The yoke is the outer ring of a motor's stator. It closes the magnetic path round twelve wound teeth and passes their torque, 9.6 N·m at peak, to the housing. It is a stack 50 mm high of 100 equal pieces: 1,000,000 pieces a year.

Sizes from the axis:
- Teeth every 30° from the top, 6.2 mm wide, pressed in axially. Each ends flat at 34.49 mm, with a round recess of radius 1.68 centred at 34.9 mm. Slots between them reach to 34.1 mm.
- Housing: aluminium, bore 75 H7 (75.00 to 75.03 mm), shrunk on at 150 °C, about 107 °C in service.
- A 2 mm dowel points inward at nine o'clock, its tip at 36.9 mm.
- A 2 mm knurled earth pin is driven in axially at 34.9 mm, at the top tooth.

The field alternates at up to 308 Hz.

Alternating flux calls for thin insulated sheet, and a million pieces a year for a progressive die. The sheet is 0.5 mm M400-50A, so 100 make up the stack.

- The outside is 75.13 mm. At 107 °C the housing has outgrown the yoke by about 0.075 mm. Of the 0.13 mm shrink in a bore of exactly 75 mm, about 0.055 mm is then left, and in a bore of 75.03 mm about 0.025 mm. With an outside of 75.1 mm, the yoke would sit about 0.005 mm loose in that widest bore. At 150 °C the housing opens by over 0.2 mm, so it still slips on.
- Behind each slot the ring is 3.47 mm deep, and 2.95 mm at the corners. Half a tooth's width, 3.1 mm, would match its flux, so the corners run slightly denser.
- Twelve round tongues of radius 1.7 mm fill the teeth's recesses with 0.02 mm of press, and key them.
- The key groove (2.1 mm wide, 0.9 deep) and four weld grooves (0.7 deep) lie behind teeth. There the tongue adds iron inside.
- Four weld seams join the sheets, below the outside diameter.
- One tongue has a 2 mm hole for the earth pin.

CAD program (FreeCAD, mm):

```python
"""Yoke lamination."""

import math
import FreeCAD as App
import Part
from FreeCAD import Vector

SHEET_T = 0.5
SLOTS = 12
STATOR_OD = 75.13  # keeps 0.025 of shrink in the widest bore at 107 C
TOOTH_W = 6.2
SLOT_FLOOR = 34.1
SLOT_R = 0.5
TONGUE_X = 34.9
TONGUE_R = 1.7
WELD_GROOVE_W, WELD_GROOVE_DEPTH, KEY_GROOVE_W, KEY_GROOVE_DEPTH = 2.4, 0.7, 2.1, 0.9
EARTH_PIN_D = 2
SLOT_ANGLE = 360 / SLOTS

ORIGIN = Vector(0, 0, 0)
Z = Vector(0, 0, 1)


def tan(degrees):
    return math.tan(math.radians(degrees))


def turned(point, degrees):
    """A corner turned about the origin."""
    return App.Rotation(Z, degrees).multVec(point)


TEETH = [90 + k * SLOT_ANGLE for k in range(SLOTS)]
EARTH_PAD = Vector(0, TONGUE_X, 0)


def slot_flank(x):
    """Half the slot's width at x along its middle line; the teeth have parallel sides."""
    return x * tan(SLOT_ANGLE / 2) - TOOTH_W / 2 / math.cos(math.radians(SLOT_ANGLE / 2))


def round_the_slots(side):
    """Corners on one side of the slot about +X, from the bore outward, mirrored and repeated at every slot."""
    slot = [Vector(c.x, -c.y, 0) for c in side[::-1]] + side
    return [turned(c, tooth + SLOT_ANGLE / 2) for tooth in TEETH for c in slot]


KEY_GROOVE_FLOOR = STATOR_OD / 2 - KEY_GROOVE_DEPTH

# The seam of the rim lies in the key groove
disc = Part.makeCylinder(STATOR_OD / 2, SHEET_T).rotated(ORIGIN, Z, 180)

corners = round_the_slots([Vector(SLOT_FLOOR, slot_flank(SLOT_FLOOR), 0)])
bore = Part.Face(Part.makePolygon(corners + corners[:1])).extrude(Vector(0, 0, SHEET_T))

tongue = Part.makeCylinder(TONGUE_R, SHEET_T, Vector(TONGUE_X, 0, 0))
tongues = [tongue.rotated(ORIGIN, Z, tooth) for tooth in TEETH]

earth_hole = Part.makeCylinder(EARTH_PIN_D / 2, SHEET_T, EARTH_PAD)

weld_groove = Part.makeCylinder(
    WELD_GROOVE_W / 2, SHEET_T, Vector(STATOR_OD / 2 + WELD_GROOVE_W / 2 - WELD_GROOVE_DEPTH, 0, 0)
)
weld_grooves = [weld_groove.rotated(ORIGIN, Z, SLOT_ANGLE + angle) for angle in (0, 90, 180, 270)]

key_groove = Part.makeBox(
    KEY_GROOVE_W, KEY_GROOVE_W, SHEET_T, Vector(-KEY_GROOVE_FLOOR - KEY_GROOVE_W, -KEY_GROOVE_W / 2, 0)
)
upright = [e for e in key_groove.Edges if e.BoundBox.ZLength > SHEET_T / 2]
key_groove = key_groove.makeFillet(SLOT_R / 2, upright)

lamination = disc.cut(bore).multiFuse(tongues).removeSplitter()
lamination = lamination.cut([earth_hole, key_groove] + weld_grooves)

result = lamination.removeSplitter()
Part.show(result)
```
